- Job: ties together the frame of an electrical cabinet at the rear of a driverless forklift, and catches the upper locks of its two doors.
- Datum: x forward from the doors' outer face, y from the middle, z from the floor. The doors are 3 mm thick and meet at y = 0.
- Two uprights end at z = 1,085, each covering x 140 to 160 and |y| 325 to 355. Two door posts have rear faces at x = 243, covering |y| 477 to 497.
- The locks sit at y = ±41, z = 1,095. Their tongues are 3 thick, 18 wide and reach 42 from the lock's axis. They turn outward to shut, with their near face at x = 23.1.
- The doors' corners are cut back from x = 0, |y| = 350 to x = 70, |y| = 500, and lean inward above z = 1,061.
- Cables rise from x = 58 forward, within |y| = 250.
- On the left, an oil tank stands from x = 179 forward, y 150 to 430, and from below the uprights' tops to above the locks. Its sight glass reaches back to x = 161, above z = 1,105.
- Each shut door may be pulled with 500 N at its lock.
- 60 a year.

One flat piece can do both jobs, so I laser-cut it from 20 mm S355 and weld it on top of the uprights and against the posts. It is a wide U: a strip across the rear, from x = 3 to 54, with an arm forward on each side. The middle stays open for the cables.

A notch in the rear edge lets the lock bodies in. Behind x = 22 it widens from ±66 to ±92 and leaves a lip on each side. The turned tongue reaches y = 83, so 17 mm of it lies behind the lip.

A lip as deep as the plate is thick, from x = 3 to 23, would clear the tongue by only 0.1 mm. Paint on the door's inside and on both faces of the lip takes about 0.2, and a laser cut through 20 mm plate is no truer than that, so the locks could jam. The lips are therefore 19 mm deep, with their inner faces at x = 22, which leaves 1.1 mm before paint and 0.9 after it.

The notch leaves a bridge only 16 mm deep. With both doors pulled, and the uprights 680 apart, it bends with 500 N × 265 mm = 133 Nm. On 20 × 16² / 6 = 853 mm³ that is 155 N/mm². A 10 mm plate would see 310, too near the yield point of 355. The outer corners are cut back to clear the doors.

CAD program (FreeCAD, mm):

```python
"""Cabinet rail. It ties the door posts and the stiles together, and the tongues of the doors' upper locks turn in behind its lips."""

import math
import FreeCAD as App
import Part
from FreeCAD import Vector

SKIN = 3
HALF = 500
INNER = HALF - SKIN
PLATE = 20
RAIL_Z0 = 1085
RAIL_Z1 = 1105
POST_X = 258
BACKPLATE_X = 132
BACKPLATE_T = 8


def mirrored(half):
    """A whole outline from its half at positive second coordinates."""
    return [*half, *((c[0], -c[1], *c[2:]) for c in reversed(half))]


def rounded(before, corner, after, radius):
    """Start, middle and end of the arc that rounds a corner."""
    back, ahead = (before - corner).normalize(), (after - corner).normalize()
    half = back.getAngle(ahead) / 2
    middle = corner + (back + ahead).normalize() * (radius / math.sin(half) - radius)
    return corner + back * (radius / math.tan(half)), middle, corner + ahead * (radius / math.tan(half))


def outline(*corners):
    """A polygon at the rail's underside; a third number is that corner's radius."""
    points = [Vector(c[0], c[1], RAIL_Z0) for c in corners]
    turns = [rounded(points[k - 1], p, points[(k + 1) % len(points)], corners[k][2]) if len(corners[k]) > 2 else (p,) for k, p in enumerate(points)]
    edges = []
    for last, turn in zip(turns[-1:] + turns, turns):
        if (turn[0] - last[-1]).Length > 1e-6:
            edges.append(Part.LineSegment(last[-1], turn[0]).toShape())
        if len(turn) > 1:
            edges.append(Part.Arc(*turn).toShape())
    return Part.Face(Part.Wire(edges))


stile = BACKPLATE_X + BACKPLATE_T + PLATE
lip = SKIN + PLATE - 1  # the tongues turn in 1.1 behind it, which leaves room for paint and the laser's tolerance
height = Vector(0, 0, RAIL_Z1 - RAIL_Z0)
rail = outline(*mirrored([(SKIN, 335), (60, 440), (150, INNER - 1), (POST_X - 15, INNER - 1), (POST_X - 15, 455), (stile + 8, 455, 20), (stile + 8, 300, 10),
                          (54, 300, 20)])).extrude(height)
rail = rail.cut(outline(*mirrored([(0, 66), (lip, 66), (lip, 92, 5), (38, 92, 5)])).extrude(height))

result = rail
Part.show(result)
```
